- Carries the barrel of a 1 ml syringe on a pump's moving carriage.
- Datum: the carriage's front face, and the midpoint between its two M5 threads, which lie 40 mm apart on a level line.
- Barrel: nozzle up, 6.6 mm across, axis 5 mm in front of the face and midway between the threads.
- Finger grip: at the barrel's lower end, 17 x 8.6 mm and 1.5 mm thick, long side level. Its underside is 6.5 mm below the thread line.
- The plunger enters from below and is held elsewhere.
- Force along the barrel: up to 15 N, both ways.
- Play along the barrel goes straight into the dose, at 17.3 µl per mm.
- The syringe goes in and out from the front.
- Room temperature. 20 a year.

The force reverses between drawing and dispensing, so the finger grip must be held from both sides. It lies in a slit 2 mm high, which the 1.5 mm grip enters easily. Two M3 set screws then press it onto the slit's floor. Left loose, that 0.5 mm would cost almost 9 µl at each reversal.

The set screws run in captive steel nuts, 7 mm either side of the barrel, because threads in plastic would wear out with syringe changes.

The barrel itself lies in a 6.9 mm groove, open at the front with a flared mouth. It only guides; the grip carries the force.

I print the clamp in PLA, which forms slit, nut pockets and groove in one piece. It is 58 x 18 mm and 12 mm thick, enough to surround the grip, which stands out to 9.3 mm. The M5 heads are sunk 5.5 mm, with 6.5 mm of plastic left under them.

CAD program (FreeCAD, mm):

```python
"""Syringe clamp, lying on its back: z = 0 is the carriage's front face, Y points up, and the origin is the midpoint between the M5 threads.
The constants that end in X, Y or Z are in the pump's frame, where X points to the front and Z up. DOWN and RIGHT are in the clamp's own frame: once it is mounted, DOWN points to the carriage and RIGHT to the floor. The barrel lies in the middle; two set screws in captive nuts hold its finger grip down in the slit, without backlash."""

import FreeCAD as App
import Part
from FreeCAD import Vector

CLEAR = {2: 2.4, 2.5: 2.9, 3: 3.4, 4: 4.5, 5: 5.5}
CARRIAGE_Z = 91.5
CARRIAGE_X = 41
CARRIAGE_T = 6
BAR_T = 9
FACE_X = CARRIAGE_X + 2 * CARRIAGE_T + BAR_T
SYRINGE_X = 67
BARREL_D = 6.6
BARREL_Z = 65
GRIP_T = 1.5
GRIP_L = 17
CLAMP_L, CLAMP_H, CLAMP_T, CLAMP_SCREW, CLAMP_SEAT = 58, 18, 12, 20, 6.5
CLAMP_Z = CARRIAGE_Z - CLAMP_SCREW
GRIP_SCREW_Y = 7
GRIP_NUT_Z = 70
GRIP_NUT_H = 2.4
DOWN = Vector(0, 0, -1)
RIGHT = Vector(0, -1, 0)


def holes(part, points, way, *steps):
    """Stepped holes that go in at the points along way; steps are (diameter, depth)."""
    for p in points:
        top = 0
        for d, depth in steps:
            part = part.cut(Part.makeCylinder(d / 2, depth - top, p + way * top, way))
            top = depth
    return part


axis = SYRINGE_X - FACE_X
r = CLAMP_H / 2
x = CLAMP_L / 2 - r
outline = Part.Wire([
    Part.LineSegment(Vector(-x, -r, 0), Vector(x, -r, 0)).toShape(),
    Part.Arc(Vector(x, -r, 0), Vector(x + r, 0, 0), Vector(x, r, 0)).toShape(),
    Part.LineSegment(Vector(x, r, 0), Vector(-x, r, 0)).toShape(),
    Part.Arc(Vector(-x, r, 0), Vector(-x - r, 0, 0), Vector(-x, -r, 0)).toShape(),
])
clamp = Part.Face(outline).extrude(Vector(0, 0, CLAMP_T))
clamp = clamp.makeChamfer(1, [e for e in clamp.Edges if e.BoundBox.ZMin > CLAMP_T - 0.01])

mouth = BARREL_D / 2 + 0.15
y = -CLAMP_H
barrel = Part.Wire([
    Part.Arc(Vector(-mouth, y, axis), Vector(0, y, axis - mouth), Vector(mouth, y, axis)).toShape(),
    *Part.makePolygon([
        Vector(mouth, y, axis),
        Vector(mouth, y, axis + 2),
        Vector(mouth + 1.5, y, CLAMP_T),
        Vector(-mouth - 1.5, y, CLAMP_T),
        Vector(-mouth, y, axis + 2),
        Vector(-mouth, y, axis),
    ]).Edges,
])
clamp = clamp.cut(Part.Face(barrel).extrude(Vector(0, 2 * CLAMP_H, 0)))

clamp = clamp.cut(Part.makeBox(GRIP_L + 1, GRIP_T + 0.5, CLAMP_T, Vector(-(GRIP_L + 1) / 2, BARREL_Z - CLAMP_Z, 0)))
for s in (-1, 1):
    corner = Vector(s * (GRIP_SCREW_Y - 0.6) - 7 / 2, GRIP_NUT_Z - 0.3 - CLAMP_Z, 0)
    clamp = clamp.cut(Part.makeBox(7, GRIP_NUT_H + 0.3, axis + 3.4, corner))
clamp = holes(clamp, [Vector(s * GRIP_SCREW_Y, CLAMP_H / 2, axis) for s in (-1, 1)], RIGHT, (CLEAR[3], CLAMP_Z + CLAMP_H / 2 - BARREL_Z - GRIP_T))
clamp = holes(clamp, [Vector(s * CLAMP_SCREW, 0, CLAMP_T) for s in (-1, 1)], DOWN, (10.5, CLAMP_T - CLAMP_SEAT), (CLEAR[5], CLAMP_T))

result = clamp
Part.show(result)
```
